Housing at the end of a drone's arm for a motor and its controller. Datum: motor axis on arm axis; x outward, z up.
- Arm: tube, 45 mm outside, 43.6 bore, ends at x = −74; notch below, 5 wide, 6 deep.
- Motor plate: a cross, underside at z = 1.5, M3 screws at radius 47 on the diagonals, ends 8 wide.
- Rotor: 87 across. A rain cover turns with it, radius 49, its rim's underside at z = 31.4.
- Controller: 66 mm board on a 2 mm metal lid, 76 across, fitted from below; four M2.5 screws at radius 40.5 on the diagonals, in ears 8.4 wide that stand out from the lid, O-ring 70 × 1.5. Keep it dry, open only to the arm.
- Three motor leads pass between them in a silicone grommet, 17.4 × 8.8 × 3 when free, squeezed into a hole 17 × 8.4; their plug is 12 × 5.2.
- Motor and controller lose 26 W; the motor needs air. Rain gets in.
- Load: 41 N up, 1.24 N m about z. 240 a year.

The motor wants air and the controller wants none, so the pod is two rooms in one shell. Printed PA12 makes both in one piece; the powder leaves by mouth, neck and lid opening.

The dry room, 34 mm in radius, sits over the lid and opens into the neck. Outside it, three slots 7 mm wide in the floor let air rise and rain run out. The grommet stands in a collar, above water lying on the roof, and the hole under it is 15 × 6.4 mm, so the plug passes.

A 6 mm lip at radius 45 surrounds the rotor with 1.5 mm play and keeps spent air from the inlet. The pod's top is at z = 29, which leaves 2.4 mm under the rain cover for the air to escape.

Thrust bends the neck by 41 N × 74 mm = 3 N m. The wall is only 1.2 mm, so a keel and a 3 mm roof carry that to the lugs. A 30 mm spigot is bonded into the arm, and a key in the notch sets the angle.

The part in CadQuery (millimetres):

```python
"""Pod."""

import math
import cadquery as cq

INSERT_D, INSERT_L = {2: 3, 2.5: 3.5, 3: 4, 4: 5.6}, {2: 4, 2.5: 4, 3: 5, 4: 8}  # heat-set inserts, by screw size: their hole and length
GLUE_LINE = 0.2
KEY_PLAY = 0.1
RING_CORD = 1.5
RING_GROOVE = (2.1, 1.15)
ARM_D = 45
ARM_WALL = 0.7
NECK_END = 74  # from the motor's axis
KEY_W, KEY_L = 5, 6  # the notch that clocks the pod
POD_R, POD_BULGE, POD_TOP, POD_BOTTOM, POD_SLOPE = 53.5, 460, 29, -44, 8
POD_BLEND, POD_TOP_EDGE, POD_BOTTOM_EDGE = 16, 3, 4
POD_WALL, SPIGOT_L = 1.2, 30
POD_MOUTH_R, POD_LIP_H = 45, 6  # the lip round the rotor keeps the spent air from the stator's inlet
LUG_R, LUG_D, LUG_H, LUG_PLAY = 47, 8, 11, 0.3
ROOM_R, ROOM_TOP, ROOM_END, ROOM_WALL = 34, -3.5, -58, 1  # the controller's dry room, open only to the arm
KEEL_END, ROOF_T = -79, 3  # a keel and a thick roof carry the neck's bending to the lugs and the dry room
LEDGE_R, LEDGE_H = 39.8, 4.5  # seat of the heat spreader
AIR_SLOT_R, AIR_SLOT_W, AIR_SLOT_ARC = 44, 7, 56  # round the dry room air rises to the motor and rain runs out
GUIDE_X = -28
GUIDE = (17, 8.4)
GUIDE_T = 3
GUIDE_LEDGE, GUIDE_COLLAR = 1, 1.5
MOTOR_Z = 4  # above the arm's axis
PLATE_T = 2.5
LUG_TOP = MOTOR_Z - PLATE_T
LEAD_IN = 0.3
SPREADER_D, SPREADER_T = 76, 2
SPREADER_SCREW_R = 40.5
SPREADER_EAR_D = 8.4
SPREADER_RING_BORE, SPREADER_PLAY = 70, 0.3


def along(angle):
    return (math.cos(math.radians(angle)), 0, math.sin(math.radians(angle)))


POD_FLOOR = cq.Plane((0, 0, POD_BOTTOM), along(POD_SLOPE), along(POD_SLOPE + 90))
POD_NECK = cq.Plane((-NECK_END, 0, 0), (0, 0, -1), (-1, 0, 0))
UP = (True, True, False)


def level(z, x=0):
    """A horizontal workplane at that height."""
    return cq.Workplane("XY", origin=(x, 0, z))


def beyond(workplane):
    """All the space on the upper side of a workplane that the pod can reach."""
    return workplane.rect(8 * POD_R, 8 * POD_R).extrude(8 * POD_R)


def round_places(radius, count, start=0):
    return [(radius * math.cos(a), radius * math.sin(a)) for a in (math.radians(start + 360 * k / count) for k in range(count))]


def insert_holes(size, places, plane, past=1.5):
    """The holes of heat-set inserts, as a solid to take away; they run down from the plane."""
    depth = INSERT_L[size] + past
    return cq.Workplane(plane).workplane(offset=-depth).pushPoints(places).circle(INSERT_D[size] / 2).extrude(depth)


def pod_body(inset=0):
    """The pod as a solid, with the neck and the arm's spigot, less a skin of that thickness."""
    spigot = ARM_D / 2 - ARM_WALL - GLUE_LINE
    neck = spigot - inset if inset else ARM_D / 2
    flank_r = POD_BULGE - inset
    end_x = POD_R - POD_BULGE + flank_r * math.cos(math.radians(8))
    end_z = flank_r * math.sin(math.radians(8))
    body = (
        cq.Workplane("XZ")
        .moveTo(0, -end_z)
        .lineTo(end_x, -end_z)
        .threePointArc((POD_R - inset, 0), (end_x, end_z))
        .lineTo(0, end_z)
        .close()
        .revolve(360, (0, 0, 0), (0, 1, 0))
    )
    body = body.union(
        cq.Workplane(POD_NECK)
        .workplane(offset=30 - NECK_END)
        .cylinder(SPIGOT_L + NECK_END - 30, neck, centered=UP)
    )
    body = body.edges("%BSPLINE").fillet(POD_BLEND + inset)
    body = body.cut(beyond(level(POD_TOP - inset)))
    body = body.faces(">Z").edges().fillet(POD_TOP_EDGE - inset)
    body = body.intersect(beyond(cq.Workplane(POD_FLOOR).workplane(offset=inset)))
    body = body.faces("<Z").edges().fillet(POD_BOTTOM_EDGE - inset)
    if not inset:
        body = body.cut(cq.Workplane(POD_NECK).circle(ARM_D).circle(spigot).extrude(SPIGOT_L))
        body = body.faces("<X").edges().chamfer(LEAD_IN)
    return body


def dry_room(wall, end):
    """The room over the heat spreader and the quarter of the pod from there to the neck, grown by a wall, as far as x = end."""
    apex = wall * math.sqrt(2)
    return (
        cq.Workplane(POD_FLOOR)
        .circle(ROOM_R + wall)
        .extrude(POD_TOP - POD_BOTTOM)
        .union(
            cq.Workplane("XY")
            .polyline([(apex, 0), (end, apex - end), (end, end - apex)])
            .close()
            .extrude(2 * POD_BOTTOM)
        )
        .cut(beyond(level(ROOM_TOP + wall)))
    )


def pod_frame():
    """The dry room's walls, the wall that shuts the neck above it, the neck's keel, and the motor's lugs on their ribs."""
    neck_wall = level(ROOM_TOP, ROOM_END - ROOM_WALL / 2).rect(ROOM_WALL, 2 * POD_R).extrude(2 * POD_TOP)
    ribs = (
        level(ROOM_TOP + ROOM_WALL)
        .polarArray(POD_R / 2, -45, 90, 2)
        .rect(POD_R, ROOM_WALL)
        .extrude(-POD_R)
        .solids()
        .combine()
    )
    keel_l = -KEEL_END - ROOM_R
    keel = (
        level(ROOM_TOP, KEEL_END + keel_l / 2)
        .box(keel_l, POD_WALL, 4 * POD_TOP)
        .cut(level(MOTOR_Z).circle(POD_MOUTH_R + POD_WALL / 2).extrude(POD_TOP))
        .cut(cq.Workplane(POD_FLOOR).circle(ROOM_R + 1).extrude(ROOM_TOP - POD_BOTTOM))
    )
    roof = (
        level(ROOM_TOP)
        .polyline([(GUIDE_X, GUIDE_X), (GUIDE_X, -GUIDE_X), (KEEL_END, -KEEL_END), (KEEL_END, KEEL_END)])
        .close()
        .extrude(ROOF_T)
    )
    lugs = level(LUG_TOP).polarArray(LUG_R + LUG_D, 45, 360, 4).slot2D(3 * LUG_D, LUG_D).extrude(-LUG_H)
    return (
        dry_room(ROOM_WALL, ROOM_END - ROOM_WALL)
        .union(neck_wall)
        .union(ribs)
        .cut(dry_room(0, -NECK_END))
        .union(keel)
        .union(roof)
        .union(lugs)
        .intersect(pod_body(POD_WALL / 2))
    )


def arc_slot(plane, radius, width, angle):
    """The outline of a slot along a circle about the plane's origin, centred on its x axis."""
    inner, outer = radius - width / 2, radius + width / 2
    c, s = math.cos(math.radians(angle / 2)), math.sin(math.radians(angle / 2))
    tip_x, tip_y = radius * c - width / 2 * s, radius * s + width / 2 * c
    return (
        cq.Workplane(plane)
        .moveTo(outer * c, -outer * s)
        .threePointArc((outer, 0), (outer * c, outer * s))
        .threePointArc((tip_x, tip_y), (inner * c, inner * s))
        .threePointArc((inner, 0), (inner * c, -inner * s))
        .threePointArc((tip_x, -tip_y), (outer * c, -outer * s))
        .close()
    )


def guide_slot(z, height, grow=0):
    return level(z, GUIDE_X).slot2D(GUIDE[0] + 2 * grow, GUIDE[1] + 2 * grow, 90).extrude(height)


def spreader_plate(height, grow=0):
    """The heat spreader's outline as a plate on the pod's floor: a disc with four ears, blended into it by arcs."""
    rim, ear, blend = SPREADER_D / 2 + grow, SPREADER_EAR_D / 2 + grow, 4 - grow
    to_rim, to_ear = rim + blend, ear + blend  # from the blend's centre to those of the disc and the ear
    phi = math.acos((to_rim**2 + SPREADER_SCREW_R**2 - to_ear**2) / (2 * to_rim * SPREADER_SCREW_R))

    # one side of an ear that points along x
    screw = cq.Vector(SPREADER_SCREW_R, 0, 0)
    centre = cq.Vector(to_rim * math.cos(phi), to_rim * math.sin(phi), 0)
    on_rim = centre * (rim / to_rim)
    on_ear = screw + (centre - screw) * (ear / to_ear)
    middle = centre + ((on_rim + on_ear) * 0.5 - centre).normalized() * blend

    def turned(point, angle, side=1):
        c, s = math.cos(math.radians(angle)), math.sin(math.radians(angle))
        x, y = point.x, side * point.y
        return (x * c - y * s, x * s + y * c)

    outline = cq.Workplane(POD_FLOOR).moveTo(*turned(on_rim, 45, -1))
    for angle in (45, 135, 225, 315):
        outline = (
            outline.threePointArc(turned(middle, angle, -1), turned(on_ear, angle, -1))
            .threePointArc(turned(cq.Vector(SPREADER_SCREW_R + ear, 0, 0), angle), turned(on_ear, angle))
            .threePointArc(turned(middle, angle), turned(on_rim, angle))
            .threePointArc(turned(cq.Vector(rim, 0, 0), angle + 45), turned(on_rim, angle + 90, -1))
        )
    return outline.close().extrude(height)


seat = cq.Plane(POD_FLOOR.toWorldCoords((0, 0, SPREADER_T)), POD_FLOOR.xDir, POD_FLOOR.zDir)
pod = pod_body().cut(pod_body(POD_WALL)).union(pod_frame())

# mouth, with a notch over each lug for the motor plate and its screws
mouth = (
    level(POD_TOP)
    .circle(POD_MOUTH_R)
    .extrude(-POD_LIP_H)
    .union(
        level(POD_TOP)
        .polarArray(LUG_R - LUG_D, 45, 360, 4)
        .slot2D(3 * LUG_D + 2 * LUG_PLAY, LUG_D + 2 * LUG_PLAY)
        .extrude(-POD_LIP_H)
    )
)
pod = (
    pod.union(level(POD_TOP - POD_LIP_H).circle(POD_MOUTH_R + POD_WALL).extrude(POD_LIP_H))
    .cut(mouth)
    .cut(insert_holes(3, round_places(LUG_R, 4, 45), level(LUG_TOP).plane, 2))
)

# the grommet's collar stands over the water on the roof; its hole passes the phase plug
pod = (
    pod.union(guide_slot(ROOM_TOP, GUIDE_COLLAR + GUIDE_T, GUIDE_COLLAR))
    .cut(guide_slot(ROOM_TOP + GUIDE_COLLAR, GUIDE_T))
    .cut(guide_slot(ROOM_TOP, GUIDE_COLLAR, -GUIDE_LEDGE))
)

# underside: the heat spreader's recess, ledge and O-ring, and the air slots round it
air_slots = [
    arc_slot(POD_FLOOR.rotated((0, 0, turn)), AIR_SLOT_R, AIR_SLOT_W, AIR_SLOT_ARC).extrude(SPREADER_T)
    for turn in (-90, 0, 90)
]
pod = (
    pod.union(spreader_plate(LEDGE_H, LEDGE_R - SPREADER_D / 2))
    .union(
        cq.Workplane(seat)
        .polarArray(SPREADER_SCREW_R, 45, 360, 4)
        .circle(LUG_D / 2)
        .extrude(INSERT_L[2.5] + 3)
    )
    .cut(spreader_plate(SPREADER_T, SPREADER_PLAY))
    .cut(cq.Workplane(POD_FLOOR).circle(ROOM_R).extrude(LEDGE_H))
    .cut(
        cq.Workplane(seat)
        .circle((SPREADER_RING_BORE + RING_CORD + RING_GROOVE[0]) / 2)
        .circle((SPREADER_RING_BORE + RING_CORD - RING_GROOVE[0]) / 2)
        .extrude(RING_GROOVE[1])
    )
    .cut(insert_holes(2.5, round_places(SPREADER_SCREW_R, 4, 45), cq.Plane(seat.origin, seat.xDir, seat.zDir * -1)))
    .cut(air_slots[0].union(air_slots[1]).union(air_slots[2]))
)

# the key that clocks the pod on its arm
key = (
    level(POD_WALL + GLUE_LINE - ARM_D / 2, -NECK_END)
    .slot2D(2 * (KEY_L - KEY_PLAY), KEY_W - 2 * KEY_PLAY)
    .extrude(-2 * POD_WALL)
    .intersect(cq.Workplane(POD_NECK).cylinder(KEY_L, ARM_D / 2, centered=UP))
)
pod = pod.union(key)

result = pod
```
